Front shell of a toy robot's body. Datum in mm: x from the mid-plane, y forward from the joint with the rear shell, z above the floor.

- Rear shell: 2.6 mm screws arrive at (x, z) ±34, 194; ±48.5, 150; ±13, 96, in tubes ending at y 15, 0 and 17.
- Shafts at y 0: shoulders, 10.8 across, z 181, turning; hips, 3 across, z 139.2, ending at x ±51.
- Neck: 48 wide, reaching y 20, its flange just below z 202.
- Legs swing outside x ±24.5, back from y 31, below z 123.
- Lamp dome: 50 across, centred y 55, z 147; flange face y 50, screws x ±30.
- Trim pegs, 2.6 across: (x, z) ±12.5, 162, straight back; (x, y) ±29.5, 50; ±22, 62; 0, 56, leaning about 35° forward from vertical.
- A pulled boot loads a hip shaft's end with 281 N, shared with the rear shell.
- Drops from 0.9 m; 100,000 a year.

The shell must close on four shaft ends and a neck while carrying lamps and trim, so everything on it is drawn along y and the joint runs through the shaft axes. It is injection moulded in ABS with a 1.8 mm wall.

Each shoulder shaft runs in half a bore of 11.2 mm, in a rib 1.7 mm thick. Each hip shaft lies in half a seat 3 mm thick, from x 46.9 to 49.9. A web ties that seat to the side wall and also stops the shaft's end. The 281 N press on 3 × 3 mm with 31 MPa, and ABS yields at about 40. A seat as thin as the wall, 1.8 mm, would take 52 MPa and may dent. The sum counts on both shells, so the rear shell's designer is asked to make its half of the seat 3 mm thick too, over the same x. The thicker rib may leave a slight sink mark outside. The pull on the boot is still to be tested.

The screws bite into 5.2 mm posts with 2.0 mm pilot holes. The posts end where the rear tubes arrive, so their sockets centre the two shells.

The leaning pegs get slots 2.8 mm wide and 5.2 mm high: a round hole at that angle would need a slide in the mould, and a slot drawn along y does not.

CAD program (CadQuery, mm):

```python
"""Torso front. It faces -y, so each y of the brief has the opposite sign here."""

import math

import cadquery as cq


def polar(radius, angle, about=(0, 0)):
    return about[0] + radius * math.cos(math.radians(angle)), about[1] + radius * math.sin(math.radians(angle))


def both(half):
    """A symmetric outline from its half on the positive side."""
    return [*half, *((-p[0], *p[1:]) for p in half[::-1] if p[0])]


def oblong(u0, u1, v0, v1, r=0):
    return [(u0, v0, r), (u1, v0, r), (u1, v1, r), (u0, v1, r)]


WALL = 1.8
DRAFT = 0.8
PILOT = 2.0
BOSS = 5.2
PEG = 2.6  # pegs of the trim
FAR = 150  # beyond any piece
SHAFT = 3.0
HEAD_SEAM = 8.0
NECK = both([(23, -20, 13), (24, HEAD_SEAM), (23, 26, 12)])
NECK_Z = (196.0, 202.1, 206.0)  # its lower end, its flange and the underside of the head
ANKLE_Z = 32.0
LEG_LENGTH = 108.0
CRANK_DROP = 25.0
CRANK_THROW = 3.0
SHOULDER_Z = 181.0
LEG_SWING = {side: side * math.degrees(math.atan2(CRANK_THROW, CRANK_DROP)) for side in (1, -1)}
HIP_Z = ANKLE_Z + LEG_LENGTH * math.cos(math.radians(LEG_SWING[1]))
CHEST = (
    (87, 10, 30, 2.2),
    (90, 22, 43, 2.2),
    (98, 37, 51, 2),
    (110, 51, 54, 1.9),
    (125, 56, 57, 2),
    (145, 57, 67, 2.2),
    (160, 58, 73, 2.4),
    (175, 58.5, 70, 2.6),
    (187, 58.5, 61, 2.6),
    (197, 56.5, 46.5, 2.6),
    (202, 53, 37, 2.6),
    (204.5, 46, 29, 2.6),
)
FLANK = both([(36.5, -76), (55.3, 0), (49, 60)])  # the flat sides, seen from above at the shoulders
SHOULDER_PAD = [(33, 195), (33, 207.8, 2.6), (52.5, 207.8, 7), (52.5, 195)]  # behind each stripe, from the front
FLANK_PAD = [(-4, 187), (-49, 171, 5), (-50, 160, 4), (-4, 156)]
SHOULDER_X, SHOULDER_SHAFT, SHOULDER_RIB = 60.3, 10.8, (50.3, 52.0)  # shaft and rib
LEG_GAP = (24.5, -31.0, 25.0, 123.0)  # inner edge, front, back and top of the openings for the legs
DOME_AT, DOME_R, DOME_FLANGE, DOME_SCREWS = (-55.0, 147.0), 25.0, (-50.0, -48.5), ((30, 147), (-30, 147))
BEZEL_AT, BEZEL_R, ARCH_Z, ARCH_R = (-49.0, 149.5), 33.0, 143.0, 28.3  # the ball that carries the brow, and the arch over it
EYELID = [(-27, 137), (0, 159, 38), (27, 137)]
BROW_PEGS = ((12.5, 162), (-12.5, 162))
STRIPE_PEGS = ((29.5, -50), (22, -62))
OVAL_AT, OVAL_SLOPE = (-56.0, 191.2), 36.0
TORSO_SCREWS = [((side * x, z), y, floor) for x, z, y, floor in ((34, 194, -15, -36), (48.5, 150, 0, -22), (13, 96, -17, -38)) for side in (1, -1)]  # place, joint face, floor of the hole
CASE_X = 13.0
HIP_HUB = (12.0, CASE_X + 0.4, 46.5)
HIP_RIB = (HIP_HUB[2] + 0.4, HIP_HUB[2] + 3.4)  # 3 mm thick, so that a pulled boot doesn't dent the seat
HIP_END = 51.0


def spot(axis, u, v, s):
    """The point at s along the axis. Across x, (u, v) is (y, z); across y, (x, z); across z, (x, y)."""
    return cq.Vector(*{"x": (s, u, v), "y": (u, s, v), "z": (u, v, s)}[axis])


def flipped(outline, side):
    return [(side * p[0], *p[1:]) for p in outline]


def contour(outline, to_space, grow=0.0):
    """A closed wire through corners (u, v) or (u, v, radius), moved outward by grow."""
    corners = [cq.Vector(p[0], p[1]) for p in outline]
    sense = math.copysign(1, sum(a.cross(b).z for a, b in zip(corners, corners[1:] + corners[:1])))
    runs = []
    for k, p in enumerate(corners):
        a, b = (p - corners[k - 1]).normalized(), (corners[(k + 1) % len(corners)] - p).normalized()
        turn = math.atan2(a.cross(b).z, a.dot(b))
        p = p + cq.Vector(a.y + b.y, -a.x - b.x) * (sense * grow / (1 + a.dot(b)))
        if len(outline[k]) > 2 and outline[k][2]:
            r = max(outline[k][2] + grow * sense * math.copysign(1, turn), 0.15)
            leg = r * math.tan(abs(turn) / 2)
            runs.append([p - a * leg, p + (b - a).normalized() * (r / math.cos(turn / 2) - r), p + b * leg])
        else:
            runs.append([p])
    runs = [[to_space(p.x, p.y) for p in run] for run in runs]
    edges = []
    for run, after in zip(runs, runs[1:] + runs[:1]):
        if len(run) == 3:
            edges.append(cq.Edge.makeThreePointArc(*run))
        if (run[-1] - after[0]).Length > 1e-5:
            edges.append(cq.Edge.makeLine(run[-1], after[0]))
    return cq.Wire.assembleEdges(edges)


def prism(axis, outline, a, b, draft=0.0, grow=0.0, true_at=None):
    """An outline drawn from a to b along the axis, narrowing by the draft."""
    lean = math.tan(math.radians(draft)) * math.copysign(1, b - a)
    start = a if true_at is None else true_at
    ends = [contour(outline, lambda u, v: spot(axis, u, v, s), grow - lean * (s - start)) for s in (a, b)]
    if draft:
        return cq.Solid.makeLoft(ends, True)
    return cq.Solid.extrudeLinear(cq.Face.makeFromWires(ends[0], []), spot(axis, 0, 0, b - a))


def turned(axis, at, profile):
    """A profile of (radius, station) or (radius, station, corner radius), revolved about the axis through at."""
    face = cq.Face.makeFromWires(contour(profile, lambda r, s: spot(axis, *polar(r, 37, at), s)), [])
    return cq.Solid.revolve(face, 360.0, spot(axis, *at, 0), spot(axis, *at, 1))


def rod(axis, at, d, a, b, draft=0.0):
    """A pin or hole of diameter d at a, narrowing toward b by the draft."""
    return turned(axis, at, [(0, a), (d / 2, a), (d / 2 - abs(b - a) * math.tan(math.radians(draft)), b), (0, b)])


def block(x=(-FAR, FAR), y=(-FAR, FAR), z=(-FAR, 3 * FAR)):
    return cq.Solid.makeBox(*(abs(b - a) for a, b in (x, y, z)), cq.Vector(min(x), min(y), min(z)))


def joined(body, *tools):
    return body.fuse(*(s for tool in tools for s in tool.Solids())).clean()


def without(body, *tools):
    return body.cut(*(s for tool in tools for s in tool.Solids())).clean()


def common(a, b):
    return cq.Compound.makeCompound(a.intersect(b).Solids())


def running(steps):
    """The distance covered before each step and after the last."""
    run = [0]
    for step in steps:
        run.append(run[-1] + step)
    return run


def passed(run, s):
    """How many stations of the run lie at or before s."""
    return sum(r <= s for r in run)


def eased(rows, count):
    """Rows at even steps, on curves that pass through the given rows and never overshoot them."""
    steps = [math.hypot(b[0] - a[0], max(abs(b[1] - a[1]), abs(b[2] - a[2]))) for a, b in zip(rows, rows[1:])]
    rates = [[(v - u) / h for u, v in zip(a, b)] for a, b, h in zip(rows, rows[1:], steps)]
    slopes = [rates[0], *([2 * p * q / (p + q) if p * q > 0 else 0 for p, q in zip(a, b)] for a, b in zip(rates, rates[1:])), rates[-1]]
    run, out = running(steps), []
    for i in range(count):
        s = i * run[-1] / (count - 1)
        k = min(passed(run, s), len(steps)) - 1
        t, h = (s - run[k]) / steps[k], steps[k]
        out.append([
            (1 + 2 * t) * (1 - t) ** 2 * a + t * (1 - t) ** 2 * h * p + t * t * (3 - 2 * t) * b + t * t * (t - 1) * h * q
            for a, b, p, q in zip(rows[k], rows[k + 1], slopes[k], slopes[k + 1])
        ])
    return out


def arch(half, high, n, lean):
    """Seventeen points evenly along a half section: n = 2 is an ellipse, more is fuller."""
    turns = [k * math.pi / 200 for k in range(101)]
    fine = [(half * abs(math.cos(t)) ** (2 / n) * (1 - lean * math.sin(t) ** (2 / n) * high / half), high * math.sin(t) ** (2 / n)) for t in turns]
    fine.append((0, high + 1e-6))
    run = running(math.dist(a, b) for a, b in zip(fine, fine[1:]))
    side = []
    for k in range(8):
        s = run[-1] * k / 8
        i = passed(run, s) - 1
        side.append(tuple(a + (b - a) * (s - run[i]) / (run[i + 1] - run[i]) for a, b in zip(fine[i], fine[i + 1])))
    return [*side, fine[-1], *((-u, h) for u, h in side[::-1])]


def chest(grow=0.0, past=0.0):
    """The sculpted front, lofted along z and drafted toward -y.
    Rows are (station, half width, height over the parting, fullness).
    grow moves the surface outward; past lets the body reach beyond the parting."""
    count = 24
    lean = math.tan(math.radians(2))
    rows = eased(CHEST, count)
    middle, reach = (rows[0][0] + rows[-1][0]) / 2, (rows[-1][0] - rows[0][0]) / 2

    def station(s, h):
        return s - lean * h * (s - middle) / reach

    grid = [[cq.Vector(station(s, h), u, h) for u, h in arch(half, high, n, lean)] for s, half, high, n in rows]
    wires = []
    for i, row in enumerate(grid):
        before, after = grid[max(i - 1, 0)], grid[min(i + 1, count - 1)]
        ways = [row[min(j + 1, 16)] - row[max(j - 1, 0)] for j in range(17)]
        points = [p + w.cross(b - a).normalized() * grow for p, w, a, b in zip(row, ways, before, after)]
        for j in (0, 16):
            points[j] = cq.Vector(points[j].x, points[j].y, 0)
        stubs = [points[j] - cq.Vector(0, (points[k].y - points[j].y) / points[k].z * 0.5, 1) * max(points[k].z, past + 0.6) for j, k in ((0, 1), (16, 15))]
        points = [stubs[0], *points, stubs[1]]
        if i in (0, count - 1):
            points = [cq.Vector(station(rows[i][0], p.z) + (grow if i else -grow), p.y, p.z) for p in points]
        points = [cq.Vector(p.y, -p.z, p.x) for p in points]
        spline = cq.Edge.makeSpline(points, parameters=[float(k) for k in range(19)])
        wires.append(cq.Wire.assembleEdges([spline, cq.Edge.makeLine(points[-1], points[0])]))
    return common(cq.Solid.makeLoft(wires), block(y=(-FAR, past)))


def post(axis, at, tip, root):
    """A screw boss, from its tip to its root."""
    return rod(axis, at, BOSS, tip, root, -DRAFT)


def pilot(axis, at, tip, floor):
    """The cored hole of a boss, with its lead-in."""
    way = math.copysign(1, floor - tip)
    return turned(axis, at, [(0, tip - way), (PILOT / 2 + 0.3, tip - way), (PILOT / 2 + 0.3, tip), (PILOT / 2, tip + 0.3 * way), (PILOT / 2 - 0.0105 * abs(floor - tip), floor), (0, floor)])


def ball(at, r):
    origin = cq.Vector(0, 0, 0)
    sphere = cq.Solid.makeSphere(r, origin, cq.Vector(0, 0, 1), -90, 90, 360)
    return sphere.rotate(origin, cq.Vector(0, 1, 0), 90).rotate(origin, cq.Vector(1, 0, 0), 180).translate(cq.Vector(0, *at))


def torso_form(grow=0.0, past=0.0):
    """The front of the torso with its flat sides, shoulder bosses and bezel."""
    form = common(chest(grow, past), prism("z", FLANK, 80, 210, 2.5, grow, SHOULDER_Z))
    profile = [
        (0, 40),
        (22.5 + grow, 40),
        (21.5 + grow, 55.8 + grow),
        (17.5 + grow, 56.8 + grow),
        (16.3 + grow, SHOULDER_X - 0.4 + grow),
        (4, SHOULDER_X + 0.05 + grow),
        (0, SHOULDER_X + 0.05 + grow),
    ]
    form = joined(form, *(common(turned("x", (0, SHOULDER_Z), [(r, side * x) for r, x in profile]), block(y=(-FAR, past))) for side in (1, -1)))
    brow = rod("y", (0, ARCH_Z), 2 * (ARCH_R + 1.5 + grow), -50, -90, 1).cut(
        prism("x", [(-40, 135 - grow), (-95, 137 - grow), (-95, 100), (-40, 100)], -40, 40)
    )
    return joined(form, common(ball(BEZEL_AT, BEZEL_R + grow), brow))


def hood_room(grow=0.0):
    """The cone of the arch over the dome, with play."""
    return rod("y", (0, ARCH_Z), 2 * (ARCH_R + 6.15 + grow), -57, -85, 11)


def arch_hood():
    ring = hood_room(-0.15).cut(rod("y", (0, ARCH_Z), 2 * (ARCH_R - 0.2), -56, -86, -1))
    return common(common(ring, ball(BEZEL_AT, BEZEL_R + 5.5)), prism("y", both([(20, 153), (45, 162), (45, 190)]), -50, -90, 1))


def dome_window():
    return rod("y", (0, DOME_AT[1]), 2 * DOME_R + 0.3, -50, -90, -0.8).cut(prism("y", [*EYELID, (27, 180), (-27, 180)], -49, -91, 1))


def neck_hole():
    return prism("z", both([(23.2, -20.25, 13), (24.5, 0), (24.25, 9), (23.25, 26.25, 12)]), 198, 210)


def leg_gap(side):
    x, front, back, top = LEG_GAP
    from_side = prism("x", [(front, 80), (back, 80), (back, top - 1, 4), (0, top), (front, top - 1.5, 6)], side * (x - 3), side * 70)
    from_above = prism("z", flipped([(x + 1.5, front - 2), (x, 0), (x + 1, back + 2), (75, back + 2), (75, front - 2)], side), 70, 130)
    return common(from_side, from_above)


def shoulder_bore(side):
    return rod("x", (0, SHOULDER_Z), SHOULDER_SHAFT + 0.4, side * 48, side * 65, -DRAFT)


def torso_half(inside):
    """What both halves have: wall, collar, shoulder bearings and the openings."""
    half = joined(
        torso_form(),
        common(prism("z", NECK, 203, 207, grow=2.2), prism("y", oblong(-40, 40, 200, NECK_Z[2] - 0.15), 0, -40, 1)),
    )
    ribs = [prism("y", flipped(oblong(*SHOULDER_RIB, SHOULDER_Z - 9, SHOULDER_Z + 9), side), 0, -26, -DRAFT) for side in (1, -1)]
    # seats for the hip shaft, each tied to the wall by a web that stops the shaft's end
    seats = [
        prism("y", flipped(outline, side), 0, -42, -DRAFT)
        for side in (1, -1)
        for outline in (oblong(*HIP_RIB, HIP_Z - 11, HIP_Z + 4), oblong(HIP_RIB[0] + 1, 60, HIP_Z - 0.6, HIP_Z + 0.6))
    ]
    half = without(half, torso_form(-WALL, 1).cut(*ribs, *seats, *inside))
    half = without(half, *(rod("x", (0, HIP_Z), SHAFT + 0.15, side * 44, side * (HIP_END + 0.3)) for side in (1, -1)))
    return without(half, neck_hole(), leg_gap(1), leg_gap(-1), shoulder_bore(1), shoulder_bore(-1))


def on_chest(body, x, y):
    """The height of the chest above (x, y)."""
    line = cq.Edge.makeLine(cq.Vector(x, y, 0), cq.Vector(x, y, 300))
    return max(v.Z for v in line.intersect(body).Vertices())


def oval_place():
    return cq.Location((0, *OVAL_AT), (1, 0, 0), OVAL_SLOPE)


front = torso_half([
    *(post("y", at, y, -60) for at, y, _ in TORSO_SCREWS),
    *(post("y", at, DOME_FLANGE[0], -70) for at in DOME_SCREWS),
])
raised = [
    prism("y", both([(0, 91), (7, 91, 2), (11, 103)]), -30, -70, 1),
    rod("y", (0, DOME_AT[1]), 2 * DOME_R + 13, -45, -75, 1).cut(block(z=(135, 200))),
]
layer = chest(0.9).cut(chest(-0.5))
front = joined(front, *(common(layer, r) for r in raised))
front = joined(front, common(
    chest(2.4).cut(chest(-0.8)),
    prism("y", both([(0, 99.5), (5, 100, 3), (2.5, 112.5, 2), (0, 112.6)]), -40, -70, 3, true_at=-55),
))
bezel = common(
    prism("y", both([(4.5, 179.5, 4), (12, 193, 10), (9, 200.5, 4)]), -30, -75, 1, true_at=-55),
    block(z=(-8, 0)).moved(oval_place()),
)
pads = [
    common(
        prism("x", FLANK_PAD, side * 43, side * 56, 25, true_at=side * 46),
        prism("z", flipped([(30, -4), (53.6, -4), (45.3, -56), (30, -56)], side), 150, 195),
    )
    for side in (1, -1)
]
core = torso_form(-0.6)
front = joined(front, *(s for solid in (bezel, arch_hood(), *pads) for s in solid.cut(core).Solids() if s.Volume() > 20))
front = joined(front, *(prism("y", flipped(SHOULDER_PAD, side), 0, -1.4, 1).cut(core) for side in (1, -1)))
front = without(
    front,
    dome_window(),
    *(pilot("y", at, y, floor) for at, y, floor in TORSO_SCREWS),
    *(pilot("y", at, DOME_FLANGE[0], DOME_FLANGE[0] - 6.3) for at in DOME_SCREWS),
)
# holes for the pegs of the trim
surface = chest()
slots = [(side * x, on_chest(surface, side * x, y) - 1.2, y) for x, y in STRIPE_PEGS for side in (1, -1)] + [(0, OVAL_AT[1] - 1.2, OVAL_AT[0])]
front = without(front, *(prism("y", oblong(x - PEG / 2 - 0.1, x + PEG / 2 + 0.1, z - 2.3, z + 2.9, 0.5), y + 12, y - 10, -0.8, true_at=y) for x, z, y in slots))
front = without(front, *(rod("y", at, PEG + 0.1, -70, -85) for at in BROW_PEGS))

result = cq.Workplane(obj=front)
```
